Three motor leads, each 2.2 mm across, pass through a hole in an aluminium housing and must not chafe on its edge. The motor vibrates and the housing may reach 105 °C.

Take z = 0 on the housing's outer face, positive outward:
- Hole: 14 across, through a wall 4.0 to 4.4 thick.
- The leads lie side by side, 7.4 mm wide in all, and slant through the hole.
- Outside, a covered channel 18.2 wide runs over the hole. It keeps water away, so this part needn't seal.
- Inside, a circuit board's edge lies 6.5 below the outer face.

It is pushed in by hand from outside, before the leads, and must stay put while they are threaded. Please allow for 20,000 a year.

The leads need a soft edge all round, and oil may be about, so I mould the part in NBR. Common NBR is good for only about 100 °C in long service and slowly hardens above that. The housing may reach 105 °C, so the order must name a heat-resistant, peroxide-cured grade rated for 120 °C.

It is a plain sleeve with one lip. The sleeve measures 14.4 mm under the lip, 0.4 more than the hole, and that squeeze holds it while the leads are threaded. It tapers a little toward the tip and ends in a lead-in, so it starts by hand. With no second lip there is no undercut, and the mould can part just under the one lip.

The sleeve is 4.5 long, so it covers the whole edge even where the wall is 4.4, and still stops 2 mm short of the board. The 11 mm bore gives three slanting leads room and leaves a wall of about 1.7 mm.

The lip is 17 across and 1.2 thick, which fits the 18.2 mm channel. The bore's upper edge is flared, because the leads bend over it.

CAD program (CadQuery, mm):

```python
"""Grommet."""

import cadquery as cq

LEAD_IN = 0.5
WINDOW_D = 14
GROMMET_BORE, GROMMET_LIP_D, GROMMET_LIP, GROMMET_LONG, GROMMET_SQUEEZE = 11, 17, 1.2, 4.5, 0.4


r, bore = (WINDOW_D + GROMMET_SQUEEZE) / 2, GROMMET_BORE / 2
grommet = (
    cq.Workplane("XZ")
    .polyline([
        (bore, -GROMMET_LONG), (r - LEAD_IN, -GROMMET_LONG), (r - 0.1, 2 * LEAD_IN - GROMMET_LONG), (r, 0), (GROMMET_LIP_D / 2, 0),
        (GROMMET_LIP_D / 2 - 0.1, GROMMET_LIP), (bore + 0.6, GROMMET_LIP), (bore + 0.1, GROMMET_LIP - 0.5),
    ])
    .close()
    .revolve(360, (0, 0, 0), (0, 1, 0))
)

result = grommet
```
